A micro servo stands upright in a robot's hip, and its inner tab needs something to be screwed to. Heights count down from the tab's underside and distances inward from the shaft: the case ends at 5.8 mm, the tab's screw, a 1.7 mm tapping screw that reaches 6.5 mm down, is at 8.6 mm, and a flat lead leaves the case end through a slot from 14.6 to 16 mm down. Nothing may stand in the lead's way. The only support is a wall behind the servo, 14 mm high from the tab level, whose joint face is 7 mm behind the shaft and carries a 3 mm dowel 7 mm down and 9.55 mm inward, which stands out 4.5 mm. This face is the bottom of a 0.7 mm deep rebate, whose shoulder is 6.05 mm inward. The wall lies on the other side in left-hand hips. The screw is asked 4.6 N at stall. Eight blocks are wanted, for dry rooms and hand repair.

Hanging the support from the wall leaves the space below open for the lead. I use a 14 mm length of 14 x 7 mm spruce strip. At 14 mm high it matches the wall and stops 0.6 mm above the lead's slot.

The face toward the servo is 6.05 mm from the shaft, 0.25 mm clear of the case. That puts the screw 2.55 mm inside this face. Its 1.2 mm pilot runs right through from top to bottom, so the block can be turned over for a left-hand hip.

A 3 mm hole, 5 mm deep, in the end toward the wall takes the dowel, which keeps the block from sliding while the glue sets. It stops 1.4 mm short of the pilot.

The model, in FreeCAD:

```python
"""Hip block, lying on its face toward the servo: x runs toward the wall, y along the block's height, z inward.

The origin is 6.05 mm inward from the shaft, 7 mm in front of it and 7 mm below the tab's underside.
"""

import FreeCAD as App
import Part
from FreeCAD import Vector

CASE_LENGTH = 22.8
CASE_WIDTH = 11.6
CASE_NEAR = CASE_WIDTH / 2
CASE_FAR = CASE_LENGTH - CASE_NEAR
CASE_MID = (CASE_FAR - CASE_NEAR) / 2
TAB_PITCH = 28.4
TAB_SCREWS = (CASE_MID - TAB_PITCH / 2, CASE_MID + TAB_PITCH / 2)
TAPPING_PILOT = 1.2
STRIP_THICK, STRIP_WIDTH, STRIP_EDGE = 7, 14, 0.5
SERVO_PLAY = 0.25
DOWEL_D = 3
DOWEL_DEEP = 5
POST_X = CASE_FAR + SERVO_PLAY
PILOT_EDGE = TAB_SCREWS[1] - POST_X


def strip(length):
    """A length of the hip strip along x, lying on its wide face."""
    stick = Part.makeBox(length, STRIP_WIDTH, STRIP_THICK, Vector(0, -STRIP_WIDTH / 2, 0))
    long_edges = [e for e in stick.Edges if e.BoundBox.XLength > length / 2]
    return stick.makeFillet(STRIP_EDGE, long_edges)


BACK_X = Vector(-1, 0, 0)
ALONG_Y = Vector(0, 1, 0)


def end_hole(length):
    return Vector(length, 0, STRIP_THICK / 2), BACK_X, DOWEL_D, DOWEL_DEEP


BLOCK_HOLES = [end_hole(STRIP_WIDTH), (Vector(STRIP_WIDTH / 2, -STRIP_WIDTH / 2, PILOT_EDGE), ALONG_Y, TAPPING_PILOT, STRIP_WIDTH)]

member = strip(STRIP_WIDTH)
for mouth, way, d, depth in BLOCK_HOLES:
    member = member.cut(Part.makeCylinder(d / 2, depth, mouth, way))

result = member
Part.show(result)
```
